This housing hangs below a pressure regulator and encloses its setting springs. Datum: the joint face with the body; depths count downward.

- Body flange: 122 diameter, ten M6 × 16 screws on a 108 circle, 9 of each in the body.
- It clamps a diaphragm rim of 99 diameter. The diaphragm's fold reaches 62 diameter and rolls down past the joint.
- The diaphragm's plate, 52 across and 4 thick, may sink 1 mm and must then be stopped.
- Spring outside diameter 46. The loose 46 mm plate under it lies 87.5 deep and may sink 1 mm more.
- A threaded bush, 18 diameter and 18 long with a 22 × 3 flange at its inner end, carries the setting screw; its outer end is 106.5 deep.
- Loads: 4.3 kN downward on the bush, about 7 kN from the diaphragm on the flange.
- Air from a 7 mm² relief hole must escape, even with the loose plate fully down.
- 3,000 a year.

The part is a deep cup with fairly even walls, drawn in one direction, so pressure die casting in A380 suits it. Walls are about 4.5 mm. The flange is 7 mm thick, which leaves 9 mm of each screw for the body.

The mouth is 63 mm wide with a 1.5 mm rounded edge, so the diaphragm rolls over it without being cut.

Eight ribs run down the inside. At the floor they stand on a 47 mm circle and guide the 46 mm spring. Their tops lie 5 mm below the joint, just where the 4 mm plate has sunk 1 mm, so they also stop the diaphragm. They follow the pull and carry draft.

The bush sits in a bored neck of 29 mm, with its flange sunk in the 6 mm floor. Spring load pulls it onto its seat.

Four 4 mm vents lie between the ribs on a 46 mm circle. The loose plate covers only half of each, so about 25 mm² stays open.

CAD program (CadQuery, mm):

```python
"""Bonnet."""

from math import radians, tan
import cadquery as cq

DRAFT = 0.75
FLANGE_D = 122
SCREWS = 10
SCREW_PCD = 108
SCREW_HOLE = 6.6
RELIEF_TRAVEL = 1
PLATE_T = 4
BONNET_T, BONNET_D, BONNET_END_D, BONNET_SIDE, BONNET_H, BONNET_NECK_D, BONNET_NECK_H = 7, 65, 60, 89, 94.5, 29, 12
BONNET_WALL, BONNET_FLOOR, MOUTH_D, MOUTH_EDGE, GUIDES, GUIDE_RIB_D, VENTS, VENT_PCD, VENT_D = 4.5, 6, 63, 1.5, 8, 47, 4, 46, 4
BUSH_D = 18
BUSH_FLANGE_T = 3
BUSH_SEAT_D = 22.5


def lean(height, angle=DRAFT):
    return abs(height) * tan(radians(angle))


def turned(*points):
    """A solid about z from its half section (r, z); a third number rounds that corner."""
    half = cq.Sketch().polygon([p[:2] for p in (*points, points[0])])
    for r, z, radius in (p for p in points if len(p) == 3):
        half = half.reset().vertices(cq.selectors.NearestToPointSelector((r, z, 0))).fillet(radius)
    return cq.Workplane("XZ").placeSketch(half.reset()).revolve(360, (0, 0, 0), (0, 1, 0))


def cored(outline):
    """The solid between an outline and the axis."""
    return turned((0, outline[0][1]), *outline, (0, outline[-1][1]))


BONNET_END = -BONNET_H - BONNET_NECK_H
FLOOR_Z = BONNET_FLOOR - BONNET_H
MOUTH = [(MOUTH_D / 2 + 2, 0), (MOUTH_D / 2, 0, MOUTH_EDGE), (MOUTH_D / 2, -2), (MOUTH_D / 2 - 1, -4)]  # the diaphragm rolls over this edge


def bonnet_casting():
    inside, rib_top = BONNET_END_D / 2 - BONNET_WALL, -PLATE_T - RELIEF_TRAVEL
    body = cored([(FLANGE_D / 2, 0), (FLANGE_D / 2 - lean(BONNET_T, 1.5), -BONNET_T, 1.5), (BONNET_D / 2, -BONNET_T, 6), (BONNET_END_D / 2, -BONNET_SIDE, 2),
                  (BONNET_END_D / 2 - 4, -BONNET_H, 2), (BONNET_NECK_D / 2 + 0.3, -BONNET_H, 1.5), (BONNET_NECK_D / 2, BONNET_END, 1)])

    # the springs' room, with ribs that guide them and stop the plate
    room = cored([(MOUTH_D / 2, 0), (MOUTH_D / 2 - 0.3, -4, 2), (BONNET_D / 2 - BONNET_WALL, -9, 3), (inside, FLOOR_Z, 2)])
    rib = (
        cq.Workplane("XY", origin=(GUIDE_RIB_D / 2 + 12 / 2, 0, FLOOR_Z))
        .placeSketch(cq.Sketch().rect(12, 6.5).vertices().fillet(1.8).reset())
        .extrude(rib_top - FLOOR_Z, taper=DRAFT)
    )
    for i in range(GUIDES):
        room = room.cut(rib.rotate((0, 0, 0), (0, 0, 1), (i + 0.5) * 360 / GUIDES))

    bush_core = cored([(BUSH_D / 2 + 0.6, FLOOR_Z), (BUSH_D / 2 - 0.3, FLOOR_Z - 0.9), (BUSH_D / 2 - 1, BONNET_END)])
    return body.cut(room).cut(bush_core)


floor = cq.Workplane("XY", origin=(0, 0, FLOOR_Z))
top = cq.Workplane("XY")

bonnet = (
    bonnet_casting()
    .cut(cored([(MOUTH[0][0], 1), *MOUTH]))
    .cut(floor.circle(BUSH_SEAT_D / 2).extrude(-BUSH_FLANGE_T))
    .cut(top.circle(BUSH_D / 2).extrude(BONNET_END))
    .cut(top.polarArray(SCREW_PCD / 2, 0, 360, SCREWS).circle(SCREW_HOLE / 2).extrude(BONNET_END))
    # vents between the ribs, half outside the spring plate when it lies on the floor
    .cut(floor.polarArray(VENT_PCD / 2, 0, 360, VENTS).circle(VENT_D / 2).extrude(BONNET_FLOOR + 1, both=True))
)

result = bonnet
```
